In a rivet gun, this sliding case pulls two toothed jaws backwards with 6.2 kN. An 8.8 mm cross pin, carried by lever cheeks 15.2 mm apart inside, draws it 7.2 mm. Its front end runs in a 13.8 mm tube, 33.5 mm deep, whose floor stops the case 50.3 mm ahead of the pin's axis. The pin also rises and falls 0.4 mm each way. Round the pin there is room for 14.5 mm diameter.

Inside, the jaws need a cone of 10° a side. The pair measure 4.6 mm across the front and 7 mm at the back, and must part by 2.2 mm. Behind them come a 9.2 mm pusher and an 8.5 mm spring. A fixed 5 mm nosepiece tail enters up to 3.5 mm from the front when the case is fully forward. Spent stems leave at the back. Production is 50,000 a year.

The case is a tension member with a wedge at one end and an eye at the other. It is 13 mm across, so it has 0.4 mm a side in the tube to rock as the pin moves. The 9.5 mm bore passes pusher and spring and lets the jaws part fully. It narrows through the 10° cone to a 6 mm mouth, wide enough for the nosepiece's tail.

The plain wall carries 6200 / 62 = 100 MPa. The 9 mm cross hole removes more than half the section, so from 8 mm ahead of the pin the case is 14 mm across. The 36 mm² left there sees 170 MPa on average. The tail runs 11 mm behind the pin's axis, which leaves 6.5 mm of steel for the pin to pull on.

I choose 42CrMo4, hardened, because the jaws press hard on the cone. A short cup is extruded with its cone and ironed to length, then pierced, cross-drilled and blackened. The open back lets stems out.

CAD program (OpenSCAD, mm):

```openscad
// Jaw case.

$fn = 96;

PIVOT = [25, 218]; // x, z
ARM = 13.5; // pivot to pull pin
ARM_LEAN = 12; // behind the upright, when latched
SWING = 30; // the lever opens so far
PULL_X = PIVOT[0] + ARM * sin(ARM_LEAN);
STROKE = ARM * (sin(ARM_LEAN) + sin(SWING - ARM_LEAN));
PULL_HOLE = 9;
CHAMFER = 0.4;
TUBE_L = 40;
TUBE_FLOOR = 10.5;
CASE_D = 13;
CASE_BORE = 9.5;
CASE_MOUTH = 6;
CASE_LAND = 1.2;
// the case is thicker before and behind the pull pin
EYE_D = 14;
EYE_FRONT = 8;
EYE_TAIL = 11;
EYE_RAMP = 2;
TAPER = 10; // a side
SLOPE = tan(TAPER);
CASE_PIN = PULL_X - STROKE + TUBE_L - TUBE_FLOOR; // open, the case stands on the tube's floor


// A solid of revolution about z, from [radius, z] corners.
module turned(profile) {
    rotate_extrude()
        polygon(profile);
}


// From the mouth at z = 0.
function case_profile() =
    let (
        eye = CASE_PIN - EYE_FRONT,
        length = CASE_PIN + EYE_TAIL,
        cone = CASE_LAND + (CASE_BORE - CASE_MOUTH) / 2 / SLOPE
    )
    [
        [CASE_MOUTH / 2, 0],
        [CASE_D / 2 - CHAMFER, 0],
        [CASE_D / 2, CHAMFER],
        [CASE_D / 2, eye - EYE_RAMP],
        [EYE_D / 2, eye],
        [EYE_D / 2, length],
        [CASE_BORE / 2, length],
        [CASE_BORE / 2, cone],
        [CASE_MOUTH / 2, CASE_LAND]
    ];


module pull_hole() {
    translate([0, 0, CASE_PIN])
        rotate([90, 0, 0])
            cylinder(h = 2 * CASE_D, d = PULL_HOLE, center = true);
}


module case() {
    difference() {
        turned(case_profile());
        pull_hole();
    }
}


case();
```
